We need 100 wheels a year to drive a hollow shaft in a robot's elbow, each of which must come off again for service and must also keep gear grease out of the shaft's bore. The datum is the outer face of the shaft's 6805 bearing: a neighbouring 64 mm hub ends there and turns at another speed, the shaft's 25 mm journal, bored to 16 mm, ends at 16 mm, and a fixed plate begins at 26 mm. The journal has a key 6 mm wide whose top is 14 mm from the axis, a 14 mm shaft turns inside and runs on outward, and the pinion (module 2, 28 teeth, face from 1 to 17 mm) sits on 84 mm centres for 2:1. Torque peaks at 13 N m, at 2,080 rpm.

The 2:1 ratio gives 56 teeth of module 2, with a face of 14 mm inside the pinion's 16.

A nose 28 mm across and 2 mm long rests on the bearing's inner ring. Without it the wheel's face would rub on the neighbouring hub.

The bore is 0.04 mm under the journal, a firm press of about 94 MPa. At a friction of 0.12 it takes some 12 kN to press on and alone grips to about 150 N m, so the key is only a safeguard. Two M6 threads on a 70 mm circle take a puller for service, with screws of class 12.9, as each pulls 6 kN and more to break the wheel loose. The puller pushes on the hollow shaft's end, so the inner shaft is drawn out first and then the seal, and a thick steel disc 24 mm across, laid over the 16 mm bore, takes the puller's screw and lets the wheel pass.

The hub runs 7 mm past the teeth, beyond the hollow shaft's end, and holds a 14 × 30 × 7 lip seal that runs on the inner shaft. At 38 mm outside it leaves a 4 mm wall round the seal, and it ends 3 mm short of the plate.

The keyway runs through the whole wheel, as the key enters by the nose and a broach needs a way out. It reaches 14.3 mm from the axis and cuts through the nose, whose radius is 14 mm, so if left open it would let grease creep through the 0.3 mm gap over the key and behind the seal into the shaft's bore. The key ends 2 mm short of the journal's end, and those last 2 mm of keyway, 6 mm wide and 1.8 mm high over the journal, are degreased and filled flush with liquid gasket once the wheel is on and before the seal goes in. The filling is renewed each time the wheel has been off.

The blank is turned, tapped, hobbed and broached, then case hardened with the threads plugged, and both seats are ground.

CAD program (build123d, mm):

```python
"""Bend wheel. Keyed and pressed on the tube shaft, up to the bearing, and drawn off by two M6 holes; its hub holds the inner shaft's lip seal.
z = 0 is the teeth's inner face, 2 mm outward of the bearing's outer face, and z runs outward."""

import math
from typing import NamedTuple
from build123d import *

FORE = 835
MINUS_Z = Rot(180, 0, 0)
LEAD = 0.5  # lead-in chamfer of seats and spigots
TIGHT = 0.04
BACKLASH = 0.06  # off the teeth of each spur gear and spline


class Gear(NamedTuple):
    module: float
    teeth: int
    width: float

    @property
    def pitch_r(self):
        return self.module * self.teeth / 2

    @property
    def tip_r(self):
        return self.pitch_r + self.module


class Key(NamedTuple):
    """A parallel key, DIN 6885 A, sunk so deep in a shaft of diameter d."""

    d: float
    width: float
    height: float
    length: float
    depth: float

    @property
    def floor(self):
        return self.d / 2 - self.depth

    @property
    def top(self):
        return self.floor + self.height


def ring(frame, d, count, start=0):
    """Places on a bolt circle."""
    return [frame * Rot(0, 0, start + 360 * k / count) * Pos(d / 2, 0, 0) for k in range(count)]


def both(*values):
    return [sign * v for v in values for sign in (-1, 1)]


ROLL_WHEEL = Gear(2, 60, 14)
BEND_WHEEL = Gear(2, 56, 14)
ROLL_WHEEL_X = -52
ROLL_HUB_L = 8
BEND_WHEEL_X = -28
TUBE_D = 28
JOURNAL_D = 25
TUBE_KEY = Key(JOURNAL_D, 6, 4, 12, 2.5)
TAIL_BEARING_X = FORE + ROLL_WHEEL_X + ROLL_WHEEL.width + ROLL_HUB_L - 7


def outline(points):
    """A flat face through (x, y) or (x, y, corner radius) points."""
    face = Face(Wire.make_polygon([p[:2] for p in points]))
    for x, y, radius in (p for p in points if len(p) > 2 and p[2]):
        face = face.fillet_2d(radius, [v for v in face.vertices() if math.hypot(v.X - x, v.Y - y) < 1e-6])
    return face if face.normal_at().Z > 0 else -face


def oblong(x0, x1, y0, y1, radius=0):
    return [(x0, y0, radius), (x1, y0, radius), (x1, y1, radius), (x0, y1, radius)]


def spun(profile):
    """The solid of an (r, z) profile about z."""
    return Solid.revolve(outline(profile).rotate(Axis.X, 90), 360, Axis.Z)


def turn(profile, *places, mode=Mode.ADD):
    add([place * spun(profile) for place in places or [Pos()]], mode=mode)


def boss(d, z0, z1, *places, mode=Mode.ADD):
    turn([(0, z0), (d / 2, z0), (d / 2, z1), (0, z1)], *places, mode=mode)


def hole(d, depth, *places):
    boss(d, -depth, 0, *places, mode=Mode.SUBTRACT)


def seat(d, depth, *places):
    """A bore with its lead-in."""
    turn([(0, 0), (d / 2 + LEAD, 0), (d / 2, -LEAD), (d / 2, -depth), (0, -depth)], *places, mode=Mode.SUBTRACT)


def prism(points, z0, z1, place=Pos(), mode=Mode.ADD):
    extrude(place * Pos(0, 0, z0) * outline(points), z1 - z0, mode=mode)


def block(x, y, z, radius=0, mode=Mode.ADD):
    """A block between pairs of coordinates, its upright edges rounded."""
    prism(oblong(*x, *y, radius), *z, mode=mode)


def keyway(width, top, z0, z1):
    """DIN 6885 keyway of a hub, toward +x, for a key that reaches to top."""
    block((0, top + 0.3), both(width / 2), (z0, z1), mode=Mode.SUBTRACT)


def polar(r, angle):
    return r * math.cos(angle), r * math.sin(angle)


def half_tooth(gear, r, pitch_r, backlash):
    """Half the angle that a 20 degree involute tooth takes up at radius r."""
    base = pitch_r * math.cos(math.radians(20))
    roll = [math.acos(min(base / radius, 1)) for radius in (pitch_r, r)]
    return (math.pi * gear.module / 2 - backlash) / (2 * pitch_r) + math.tan(roll[0]) - roll[0] - math.tan(roll[1]) + roll[1]


def spur(gear, z0, mode=Mode.ADD):
    """A spur gear's rim from z0 up, with a tooth on +x."""
    root, base = gear.pitch_r - 1.25 * gear.module, gear.pitch_r * math.cos(math.radians(20))
    start, step, edges = max(root, base), 2 * math.pi / gear.teeth, []
    radii = [start + (gear.tip_r - start) * f for f in (0, 0.1, 0.3, 0.6, 1)]
    halves = [half_tooth(gear, r, gear.pitch_r, BACKLASH) for r in radii]
    for k in range(gear.teeth):
        up, down = ([polar(r, k * step + side * h) for r, h in zip(radii, halves)] for side in (-1, 1))
        feet = [polar(root, k * step + a) for a in (-halves[0], halves[0], step / 2, step - halves[0])]
        edges += [Edge.make_spline([Vector(p) for p in flank]) for flank in (up, down)]
        edges += [Edge.make_three_point_arc(up[-1], polar(gear.tip_r, k * step), down[-1]), Edge.make_three_point_arc(*feet[1:])]
        if base > root:
            edges += [Edge.make_line(feet[0], up[0]), Edge.make_line(down[0], feet[1])]
    extrude(Pos(0, 0, z0) * Face(Wire(edges)), gear.width, dir=(0, 0, 1), mode=mode)


nose, end = TAIL_BEARING_X + 7 - FORE - BEND_WHEEL_X, BEND_WHEEL.width + 7
with BuildPart() as p:
    spur(BEND_WHEEL, 0)
    boss(TUBE_D, nose, 0)
    boss(38, 0, end)
    seat(JOURNAL_D - TIGHT, end - nose, Pos(0, 0, nose) * MINUS_Z)
    seat(30, 7, Pos(0, 0, end))  # lip seal 14 x 30 x 7
    keyway(TUBE_KEY.width, TUBE_KEY.top, nose, end)  # it opens the nose, so its last 2 before the seal are filled with liquid gasket
    hole(6, BEND_WHEEL.width, *ring(MINUS_Z, 70, 2, 90))

result = p.part
```
